Two rollers pinch a rail and move a camera dolly. One is driven by a gearbox, the other idles; both should use the same hub. 20 a year.

Distances are measured down from the shaft's shoulder.
- Shaft: 20 mm, ends at 36 mm, with an M6 thread in its end for a screw and a 28 x 2 mm washer. The gearbox shaft has a 6 mm wide key from 5 to 30 mm, standing 2.5 mm proud; the idler shaft has none. The shoulder is 25 mm across.
- Tyre: urethane, bonded on, bored to 140.1 mm, lying from 33 to 51 mm.
- A fixed plate begins at 8 mm and extends upward; the hub passes through a 46 mm hole in it.
- Track fittings pass under the roller at 58 mm.
- Loads: 1,100 N radially, 56 N m at peak.

The tyre sits well below the shaft's shoulder, so the hub is a disc with a tall boss. It is turned from 6061 bar, with rim and bore in one chucking so that the tyre runs true.

The disc is 140 mm across and 18 mm thick, like the tyre. The boss is 42 mm, which clears the plate's hole by 2 mm all round, and its top bears on the shaft's shoulder.

The shaft ends 15 mm short of the hub's underside. A 32 mm recess, 14 mm deep, lets the washer reach it, and the screw's head stays 6 mm inside, clear of the track fittings. The bore is 37 mm long against 36 mm of shaft, so the washer clamps the hub and not the shaft.

The broached keyway takes 56 N m at 10 mm radius, or 5.6 kN, on 2.5 x 25 mm: 90 MPa, which 6061 bears. On the idler it stays empty.

CAD program (CadQuery, mm):

```python
"""Roller hub. z runs up from its underside; the shaft's shoulder lies at z = 51."""

import cadquery as cq

LEAD_IN = 0.5
ROLLER_CORE = 140
ROLLER_W = 18
ROLLER_HUB_H = 51
ROLLER_BORE = 20
ROLLER_RECESS = 14
KEYS = {10: (3, 1.8, 1.4), 14: (5, 3, 2.3), 20: (6, 3.5, 2.8)}  # DIN 6885 by shaft: width, depth in the shaft, depth in the hub
KEY_W, _, KEY_HUB_DEPTH = KEYS[ROLLER_BORE]

CORE_R = ROLLER_CORE / 2
BORE_R = ROLLER_BORE / 2
HUB_R = 42 / 2
RECESS_R = 32 / 2
CHAMFER = 1
FILLET = 3

hub = (
    cq.Workplane("XZ")
    .moveTo(RECESS_R + LEAD_IN, 0)
    .lineTo(CORE_R - CHAMFER, 0)
    .lineTo(CORE_R, CHAMFER)
    .lineTo(CORE_R, ROLLER_W - CHAMFER)
    .lineTo(CORE_R - CHAMFER, ROLLER_W)
    .lineTo(HUB_R + FILLET, ROLLER_W)
    .tangentArcPoint((HUB_R, ROLLER_W + FILLET), relative=False)
    .lineTo(HUB_R, ROLLER_HUB_H - CHAMFER)
    .lineTo(HUB_R - CHAMFER, ROLLER_HUB_H)
    .lineTo(BORE_R + LEAD_IN, ROLLER_HUB_H)
    .lineTo(BORE_R, ROLLER_HUB_H - LEAD_IN)
    .lineTo(BORE_R, ROLLER_RECESS)
    .lineTo(RECESS_R, ROLLER_RECESS)
    .lineTo(RECESS_R, LEAD_IN)
    .close()
    .revolve(360, (0, 0, 0), (0, 1, 0))
)

keyway = cq.Workplane("XY").box(BORE_R + KEY_HUB_DEPTH, KEY_W, ROLLER_HUB_H, centered=(False, True, False))

result = hub.cut(keyway)
```
